- Holds two thrust bearings down in the housing of a vertical lift screw.
- Datum: the housing's top face and the screw's axis.
- The bearings' outer rings, 72 mm across, stand 3 mm above the datum. The cap must press on them and on nothing else.
- The inner rings, up to 51 mm across, turn with the 50 mm screw, which passes through.
- Four M6 tapped holes in the housing, on a 92 mm circle at 0, 90, 180 and 270 degrees.
- Keep clear of screw heads that begin 67 mm from the axis.
- Load: up to 45 kN upward, when the drive pulls the lift onto its lower stops.
- Dry workshop air, some grease.
- 30 a year.

To press on the rings alone, the cap must never reach the housing. Its recess is 2.5 mm deep over rings that stand 3 mm proud, so a 0.5 mm gap stays open and the screws' whole pull goes into the bearings.

The recess is 72.2 mm across. The bore is 64 mm with a 0.5 mm chamfer, which leaves a 3.5 mm land on the ring and keeps well away from the turning inner rings. The ring's own rounded edge takes about 1 mm of that land. On the 2.5 mm left 45 kN makes 45,000 / 530 = 85 MPa, which steel bears easily.

The part is round, so it is turned from C45, drilled and blackened. At 110 mm across it covers the screw circle and stays 12 mm short of the neighbouring heads.

Each M6 screw carries 11 kN at worst, so I take class 12.9. The pull acts 12 mm inside the screw circle and twists the cap as a ring: 45,000 x 12 / 2π = 86,000 N mm, or 86 N m on average. Midway between the four screws it is more. On either side of a cut there, half the pull acts 21.6 mm from the cut and two screws hold it at 32.5 mm, so each of the two cut sections bears 22,500 x (32.5 - 21.6) / 2 = 123,000 N mm, or 123 N m. At 10 mm thickness, less the recess, that would make roughly 450 MPa at the bore, and C45 yields at about 300. So the cap is 15 mm thick, which brings the stress down to roughly 200 MPa, and its screws are M6 x 25. There is room for that, as the lift's nut and its screws stay 107 mm above the datum. The screws must pull about as hard from the start, or the rings would lift, so they are tightened to a set torque.

The model, in FreeCAD:

```python
"""Thrust cap."""

import math
import FreeCAD as App
import Part
from FreeCAD import Vector


def polar(radius, angle):
    return radius * math.cos(math.radians(angle)), radius * math.sin(math.radians(angle))


def bolt_circle(d, count, start=0):
    return [polar(d / 2, start + 360 * k / count) for k in range(count)]


CLEARANCE = {3: 3.4, 4: 4.5, 5: 5.5, 6: 6.6, 8: 9, 10: 11, 12: 13.5, 16: 17.5}
LEAD_IN = 0.5
LOOSE_PLAY = 0.2
CLAMP_GAP = 0.5
THRUST_D = 72
THRUST_SHOULDER = 64
THRUST_PROUD = 3
THRUST_CAP_D = 110
THRUST_CAP_T = 15
THRUST_CAP_SCREWS = bolt_circle(92, 4)


def half_section(*corners, edge=LEAD_IN):
    """Half of a turned piece from (diameter, z) corners, listed anticlockwise, with its outer corners chamfered."""
    points, rim = [Vector(d / 2, 0, z) for d, z in corners], []
    for a, b, c in zip(points[-1:] + points, points, points[1:] + points[:1]):
        convex = edge and b.x > 0 and (b - a).cross(c - b).y < 0
        rim += [b + (a - b).normalize() * edge, b + (c - b).normalize() * edge] if convex else [b]
    return Part.Face(Part.makePolygon(rim + rim[:1]))


def make_thrust_cap():
    """Bears on the outer rings alone, clear of the housing. z = 0 is the rim's underside, 0.5 mm above the housing's top face."""
    recess, bore = THRUST_PROUD - CLAMP_GAP, THRUST_D + LOOSE_PLAY
    section = half_section(
        (THRUST_SHOULDER, recess),
        (bore, recess),
        (bore, 0),
        (THRUST_CAP_D, 0),
        (THRUST_CAP_D, THRUST_CAP_T),
        (THRUST_SHOULDER, THRUST_CAP_T),
    )
    cap = section.revolve(Vector(0, 0, 0), Vector(0, 0, 1), 360)
    holes = [Part.makeCylinder(CLEARANCE[6] / 2, THRUST_CAP_T, Vector(x, y, 0)) for x, y in THRUST_CAP_SCREWS]
    return cap.cut(holes)


result = make_thrust_cap()
Part.show(result)
```
